The right rail of a mower's castor frame pivots at its rear and is pinned to the deck at one of four heights. Design the bracket on the deck that holds the pin.

Datum: deck top, rail's middle, pin axis at the third height; x rearward, y outward.
- Rail pivot: x 297, z 54. The pin sits 297 mm ahead of it.
- Four settings, 2.7 degrees apart. At the third the rail rises 2.8 degrees towards the front; two settings are steeper, one flatter.
- Rail with its side plates: 31 mm wide, 40 mm high.
- Pin: 10 mm, pushed in from the machine's middle.
- A bolt head, 13 mm across and 8 mm high, stands on the rail's inner side 22 mm behind the pin.
- With the pin out, the rail must not swing beyond its four settings.
- Pull on the pin: 2.2 kN upward.
- Wet grass and grit; 250 a year.

One bent strip can be both foot and pin plate. It is 4 mm S235, 64 mm long, laser-cut, bent and zinc-plated, since paint would wear off round the pin.

The wall stands on the inner side, where the pin comes from, 1 mm off the rail's side plate. It is 109 mm high. Its four 10.3 mm holes lie on the pin's arc, at z 54.5, 68.5, 82.5 and 96.4. The pin presses on 10 × 4 mm, which is 55 MPa.

Behind the holes is a slot 15 mm wide. The rail's bolt head has 1 mm each side at the slot's ends, which stop the rail at the first and last setting. Between them it has less: the slot is drawn straight, but the head moves on an arc of 297 − 22 = 275 mm radius, which bulges 0.7 mm forward over this length. Halfway only 0.3 mm is left in front of the head, and grit can jam it there. Before the bracket is made, the slot must be changed to an arc of 275 mm radius about the rail's pivot, still 15 mm wide; the head then keeps its 1 mm all the way.

The foot is 41 mm wide and has two 9 mm holes for M8 screws. Its outer edge turns up 32 mm and then out into a 34 mm ledge beside the rail.

The model, in build123d:

```python
"""Right height bracket."""

import math
from functools import cache
from build123d import *

Z = Vector(0, 0, 1)
CLEAR = {3: 3.4, 4: 4.5, 5: 5.5, 6: 6.6, 8: 9, 10: 11, 12: 12.5}  # clearance holes
DECK = Pos(-576, 0, 217)
PIN_HOLE = 10.3
GUARD_PIVOT, GUARD_RISE = (107, 54), 2.8
GUARD = DECK * Pos(GUARD_PIVOT[0], 0, GUARD_PIVOT[1]) * Rot(0, GUARD_RISE, 0)
GUARD_W = 25
HEIGHT_PIN, HEIGHT_STEP, HEIGHT_HOLES = -297, 2.7, (-2, -1, 0, 1)  # the pin along the rail; degrees from hole to hole; steps down


def spot(point, normal, along=None):
    """A place at a point, with its z along the normal."""
    return Location(Plane(Vector(point), x_dir=along, z_dir=Vector(normal)))


def across(x, y, z, side=1):
    """A place whose z points to the right (side 1) or to the left."""
    return spot((x, y, z), (0, side, 0), (1, 0, 0))


def upright(y):
    """The sketch plane at y on which a point is (x, z); it extrudes toward -y."""
    return Plane.XZ.offset(-y)


def outline(points):
    """A face from corners (u, v) or (u, v, radius)."""
    face = Face(Wire.make_polygon([Vector(p[0], p[1]) for p in points]))
    for p in points:
        if len(p) > 2 and p[2]:
            face = face.fillet_2d(p[2], [min(face.vertices(), key=lambda v: math.hypot(v.X - p[0], v.Y - p[1]))])
    return face if face.normal_at().Z > 0 else -face


def holes(places, d, reach=9):
    with Locations(*places):
        Cylinder(d / 2, 2 * reach, mode=Mode.SUBTRACT)


def set_in(points, by):
    """An anticlockwise outline with each edge moved inward by its own amount."""
    moved = []
    for k, p in enumerate(points):
        e0, e1 = (p - points[k - 1]).normalized(), (points[(k + 1) % len(points)] - p).normalized()
        turn = e0.cross(e1).Z
        moved.append(p + (e0 * by[k] - e1 * by[k - 1]) / -turn if abs(turn) > 1e-6 else p + Z.cross(e1) * by[k])
    return moved


def facing(points):
    return sum((a.cross(b) for a, b in zip(points, points[1:] + points[:1])), Vector()).normalized()


def folded(thick, panels, inward, radius=None, beside=(), gap=0.1, butt=None):
    """Bent sheet. Each panel is a list of corners (x, y, z) or (x, y, z, radius) on one skin of the sheet; the metal
    lies toward `inward` of the first. A panel is bent from the first earlier one that shares an edge with it. Other
    shared edges, also with the panels `beside` of another piece, are left as open corners for a weld."""
    radius = radius or thick
    panels = [[tuple(p) for p in panel] for panel in panels]
    corners = lambda panel: [Vector(*tuple(p)[:3]) for p in panel]
    edges = lambda panel: list(zip(c := corners(panel), c[1:] + c[:1]))
    near = lambda a, b: (a - b).length < 0.01
    within = lambda p, a, b: (p - a).length + (b - p).length < (b - a).length + 1e-6
    shared = lambda a, b, panel: [(k, near(a, c)) for k, (c, d) in enumerate(edges(panel)) if near(a, c) and near(b, d) or near(a, d) and near(b, c)]
    if facing(corners(panels[0])).dot(Vector(inward)) > 0:
        panels[0].reverse()
    bends = []
    for i, panel in enumerate(panels[1:], 1):
        j, k, same = next((j, k, hit[0][1]) for j in range(i) for k, e in enumerate(edges(panels[j])) if (hit := shared(*e, panel)))
        if same:
            panel.reverse()
        bends.append((j, k, i, shared(*edges(panels[j])[k], panel)[0][0]))
    bent = {(j, k) for j, k, _, _ in bends} | {(i, m) for _, _, i, m in bends}
    solids, trimmed, turns = [], [], {}
    for i, panel in enumerate(panels):
        normal, back = facing(corners(panel)), []
        for k, (a, b) in enumerate(edges(panel)):
            other = next((p for p in [*panels, *beside] if p is not panel and shared(a, b, p)), None)
            if other is None:
                back.append((butt or thick + 0.1) * any(within(a, *e) and within(b, *e) for p in beside for e in edges(p)))
                continue
            c, d = edges(other)[shared(a, b, other)[0][0]]
            onward = facing(corners(other)).cross(d - c).normalized()
            turn, convex = 180 - onward.get_angle(normal.cross(b - a)), onward.dot(normal) < 0
            turns[i, k] = turn, convex
            half = math.tan(math.radians(turn / 2))
            back.append((radius + thick * convex) * half if (i, k) in bent else thick * half + 0.1 if convex else gap)
        plane = Plane(corners(panel)[0], z_dir=normal)
        flat = set_in([plane.to_local_coords(p) for p in corners(panel)], back)
        trimmed.append([plane.from_local_coords(p) for p in flat])
        solids.append(Solid.extrude(plane * outline([(p.X, p.Y, *q[3:]) for p, q in zip(flat, panel)]), normal * -thick))
    for j, k, i, m in bends:
        (a, b), (c, d), normal, count = edges(trimmed[j])[k], edges(trimmed[i])[m], facing(corners(panels[j])), len(panels[j])
        way, (turn, convex) = (b - a).normalized(), turns[j, k]
        start = max(thick / 2 * ((j, (k - 1) % count) in bent), (d - a).dot(way))  # a relief where two bends meet
        end = min((b - a).length - thick / 2 * ((j, (k + 1) % count) in bent), (c - a).dot(way))
        p, q = a + way * start, a + way * end
        axis = Axis(p - normal * (radius + thick), way) if convex else Axis(p + normal * radius, -way)
        solids.append(Solid.revolve(Face(Wire.make_polygon([p, q, q - normal * thick, p - normal * thick])), turn, axis))
    return solids[0].fuse(*solids[1:], tol=1e-4).clean()


HEIGHT_AT = (DECK.inverse() * GUARD * Pos(HEIGHT_PIN, 0, 0)).position
HEIGHT_BOLTS = (8, 31)
WEAR_T = 3
WEAR_BOLTS = (-42, 22)
BRACKET_T = 4
HEIGHT_WALL = GUARD_W / 2 + WEAR_T + 1 + BRACKET_T  # its outer skin, from the rail's middle
HEIGHT_SPAN, HEIGHT_TOP, HEIGHT_LEDGE = (-24, 40), 109, 32


def on_rail(x, step):
    """Where a point of the rail lies on the height bracket, with the pin so many holes down."""
    p = (Pos(GUARD_PIVOT[0], 0, GUARD_PIVOT[1]) * Rot(0, GUARD_RISE - step * HEIGHT_STEP, 0) * Pos(HEIGHT_PIN + x, 0, 0)).position
    return p.X - HEIGHT_AT.X, p.Z


def height_bracket(s):
    """The pin picks one of four holes; a bolt's head in the slot keeps the rail within them."""
    line = [(-HEIGHT_WALL, HEIGHT_TOP), (-HEIGHT_WALL, 0), (HEIGHT_WALL, 0), (HEIGHT_WALL, HEIGHT_LEDGE), (HEIGHT_WALL + 34, HEIGHT_LEDGE)]
    (x0, x1), round_off = HEIGHT_SPAN, lambda p: 8 * (p in (line[0], line[-1]))
    back, base, front, ledge_panel = [[(x, s * p[0], p[1], round_off(p)) for x, p in ((x0, a), (x1, a), (x1, b), (x0, b))] for a, b in zip(line, line[1:])]
    with BuildPart() as bracket:
        add(folded(BRACKET_T, [base, back, front, ledge_panel], Z))
        holes([across(x, -s * HEIGHT_WALL, z) for x, z in (on_rail(0, k) for k in HEIGHT_HOLES)], PIN_HOLE, 5)
        with BuildSketch(upright(-s * HEIGHT_WALL)):
            top, low = (Vector(on_rail(WEAR_BOLTS[1], k)) for k in (HEIGHT_HOLES[0], HEIGHT_HOLES[-1]))
            SlotCenterPoint((top + low) / 2, top, 15)
        extrude(amount=5, both=True, mode=Mode.SUBTRACT)
        holes([Pos(x, 0, 0) for x in HEIGHT_BOLTS], CLEAR[8], 5)
    return bracket.part


@cache
def make_right_height_bracket():
    return height_bracket(1)


result = make_right_height_bracket()
```
